Please design the contact under the robot that meets a dock's sprung pin. There is one for each pole, 120,000 a year in all.

Heights are above the ground; lengths are from the middle of an opening in the robot's floor, positive forward. The floor is plastic, from 11 to 13.6. The opening is 20.4 wide and 18.4 long. A boss for a 2.2 mm screw stands at -14, with its top at 20. Posts under the main circuit board stand 9.8 ahead of the middle and, at the left contact, also 20.3 behind it; a battery housing lies beyond. So stay within 9.5 mm ahead of the middle and 20 mm behind it. A caster well stands 12 mm to one side of the middle.

The dock's pin slides on from the front, rises as far as 13 if nothing stops it, and presses up with about 1 N. It may land anywhere on the contact. The current is 0.5 A at 19 V. A wire is soldered on inside the robot. The contact gets wet, dusty and scraped, several times a day.

The part must conduct, spring a little and take solder, so I stamp and bend it from brass strip 0.46 mm thick. Nickel plating keeps the contact face from tarnishing.

The face is 20 wide and 18 long and fills the opening with 0.2 mm a side, so the pin has the largest target. It lies at 10, which is 1 mm below the robot's floor, so the docked pin presses on brass and not on the plastic round it. Both its ends are bent upward, so the pin meets a rounded edge.

The front leg ends at 15.1, above the plastic floor, and is guided by the opening. The rear leg goes up to 20 and turns rearward into a tab with one screw hole, which also leaves room for the wire.

The worst push is at the front edge: 1 N × 20.8 mm on a section 20 by 0.46 gives about 30 MPa, low for brass.

The model, in FreeCAD:

```python
"""Charging plate."""

import FreeCAD as App
import Part
from FreeCAD import Vector

PANEL = 2.6
SMALL_CLEAR = 2.4
FLOOR = 11
INSIDE = FLOOR + PANEL
PLATE_AT, PLATE_W, PLATE_L, PLATE_T, PLATE_Z, PLATE_TAB_Z, PLATE_BEND_R = (36, 109), 20, 18, 0.46, 10, 20, 0.6


def bent(corners, x):
    """The edge view of a strip at x, from its square corners (y, z, bend radius)."""
    points = [Vector(x, y, z) for y, z, _ in corners]
    edges = []
    start = points[0]
    for i in range(1, len(points)):
        corner, radius = points[i], corners[i][2]
        if not radius:
            edges.append(Part.LineSegment(start, corner).toShape())
            start = corner
            continue
        after = points[(i + 1) % len(points)]
        a = corner + (points[i - 1] - corner).normalize() * radius
        b = corner + (after - corner).normalize() * radius
        centre = a + b - corner
        middle = centre + (corner - centre).normalize() * radius
        edges.append(Part.LineSegment(start, a).toShape())
        edges.append(Part.Arc(a, middle, b).toShape())
        start = b
    edges.append(Part.LineSegment(start, points[0]).toShape())
    return Part.Face(Part.Wire(edges))


PLATE_SCREW = (PLATE_AT[0], PLATE_AT[1] - PLATE_L / 2 - 5)


def plate_outline():
    """Outline of a charging plate, in y from its middle and z from the ground: return leg, face, leg and screw tab."""
    half, top, end = PLATE_L / 2, INSIDE + 1.5, -PLATE_L / 2 - 9.5
    inner, outer = PLATE_BEND_R, PLATE_BEND_R + PLATE_T
    return [
        (half, top, 0),
        (half, PLATE_Z, outer),
        (-half, PLATE_Z, outer),
        (-half, PLATE_TAB_Z, inner),
        (end, PLATE_TAB_Z, 0),
        (end, PLATE_TAB_Z + PLATE_T, 0),
        (-half + PLATE_T, PLATE_TAB_Z + PLATE_T, outer),
        (-half + PLATE_T, PLATE_Z + PLATE_T, inner),
        (half - PLATE_T, PLATE_Z + PLATE_T, inner),
        (half - PLATE_T, top, 0),
    ]


plate = bent(plate_outline(), -PLATE_W / 2).extrude(Vector(PLATE_W, 0, 0))
screw_hole = Part.makeCylinder(SMALL_CLEAR / 2, 2, Vector(0, PLATE_SCREW[1] - PLATE_AT[1], PLATE_TAB_Z - 1))
plate = plate.cut(screw_hole)

result = plate
Part.show(result)
```
